This plate closes the driving end of a rod crawler's box, which is 156 mm wide and 120 mm high, and carries the drive unit. From the plate's centre, seen from inside, two side plates 10 mm thick meet it with M4 threads at ±73 mm across and ±35 mm up. The drive unit stands on two 20 mm rings at ±37 mm, level with the centre. Their seats lie 4 mm further out than the side plates' ends. An M6 screw passes through each ring and clamps against the outer face, 8 mm beyond the seat, with 600 N. A 5 mm pin 15 mm above each screw locates the unit. Each ring pushes outward with up to 258 N. A panel socket with an M16 thread sits 18 mm below the centre, and an M5 tether eye, pulled sideways with 250 N, at 71.5 mm across and 16 mm down. Outdoors, dry; 20 a year.

Two ring seats sunk 4 mm below the rim, with pins beside them, call for machining, so I mill the plate from 12 mm of 6061-T6. A pocket of 130 × 106 mm leaves two pads 28 mm wide and 8 mm thick under the rings. Between and beside the pads I go down to 4 mm, which saves mass and suits the socket's nut.

If one pad alone carried 258 N across the 106 mm pocket, the moment would be 6.8 N m. At the 6.6 mm screw hole that gives 30 N/mm², little for this alloy.

The pin holes are 4.98 mm, so the pins press in. The corner screws are countersunk from outside. The tether eye is tapped into the rim, where the full 12 mm takes its 10 mm thread.

CAD program (build123d, mm):

```python
"""Disc end plate."""

from build123d import *

CLEAR = {3: 3.4, 4: 4.5, 5: 5.5, 6: 6.6}  # clearance holes
SINK_D = 8
EDGE, LEAD = 0.3, 0.5  # broken edge, lead-in chamfer
DOWEL_PRESS = 0.02
BOX_X = 156
BOX_Z = 120
END_T = 12
SIDE_T = 10
SCREW_X = (BOX_X - SIDE_T) / 2
CORNER_Z = 35  # screws between end and side plates
CORNER_SCREWS = [(s * SCREW_X, z) for s in (-1, 1) for z in (-CORNER_Z, CORNER_Z)]
STATION_X = 37
STATIONS = (-STATION_X, STATION_X)
PAD_T, FLOOR_T, PAD_W = 8, 4, 28  # end plates are pocketed, with a pad at each station
END_POCKET, POCKET_R = (130, 106), 5.5
EYE_X = -71.5
EYE_Z = -16
EYE_THREAD = 5
SOCKET_Z, SOCKET_HOLE = -18, 16.2  # M12 panel socket with M16 x 1.5 thread, between the pads
LOCATOR_D = 5
LOCATOR_Z = 15
UPWARD, DOWNWARD = (Align.CENTER, Align.CENTER, Align.MIN), (Align.CENTER, Align.CENTER, Align.MAX)
DOWN = Rot(180, 0, 0)


def bore(d, depth, start=0):
    """A round hole along -z of each location."""
    with Locations((0, 0, -start)):
        Cylinder(d / 2, depth - start, align=DOWNWARD, mode=Mode.SUBTRACT)


def lead_in(d, size=LEAD):
    Cone(d / 2, d / 2 + size, size, align=DOWNWARD, mode=Mode.SUBTRACT)


def countersunk(depth):
    bore(CLEAR[4], depth)
    lead_in(CLEAR[4], (SINK_D - CLEAR[4]) / 2)


def end_pockets():
    """The deep pockets of an end plate, between and beside its pads: middle and width of each."""
    outer = END_POCKET[0] / 2 - STATION_X - PAD_W / 2
    return [(0, 2 * STATION_X - PAD_W), *[(s * (END_POCKET[0] - outer) / 2, outer) for s in (-1, 1)]]


def end_plate():
    """The pocketed plate with its corner screw holes. The outer face lies on z = 0; y is up."""
    with BuildPart() as plate:
        Box(BOX_X, BOX_Z, END_T, align=UPWARD)
        with BuildSketch(Plane.XY.offset(PAD_T)):
            RectangleRounded(*END_POCKET, POCKET_R)
        extrude(amount=END_T, mode=Mode.SUBTRACT)
        with BuildSketch(Plane.XY.offset(FLOOR_T)):
            for x, width in end_pockets():
                with Locations((x, 0)):
                    RectangleRounded(width, END_POCKET[1], POCKET_R)
        extrude(amount=END_T, mode=Mode.SUBTRACT)
        with Locations(*[Pos(*p) * DOWN for p in CORNER_SCREWS]):
            countersunk(END_T)
    return plate.part


with BuildPart() as plate:
    add(end_plate())
    with Locations(*[(x, 0, PAD_T) for x in STATIONS]):
        bore(CLEAR[6], PAD_T)
        with Locations((0, LOCATOR_Z)):
            bore(LOCATOR_D - DOWEL_PRESS, PAD_T)
            lead_in(LOCATOR_D, EDGE)
    with Locations((-EYE_X, EYE_Z)):
        Hole(EYE_THREAD / 2)
    with Locations((0, SOCKET_Z)):
        Hole(SOCKET_HOLE / 2)

result = plate.part
```
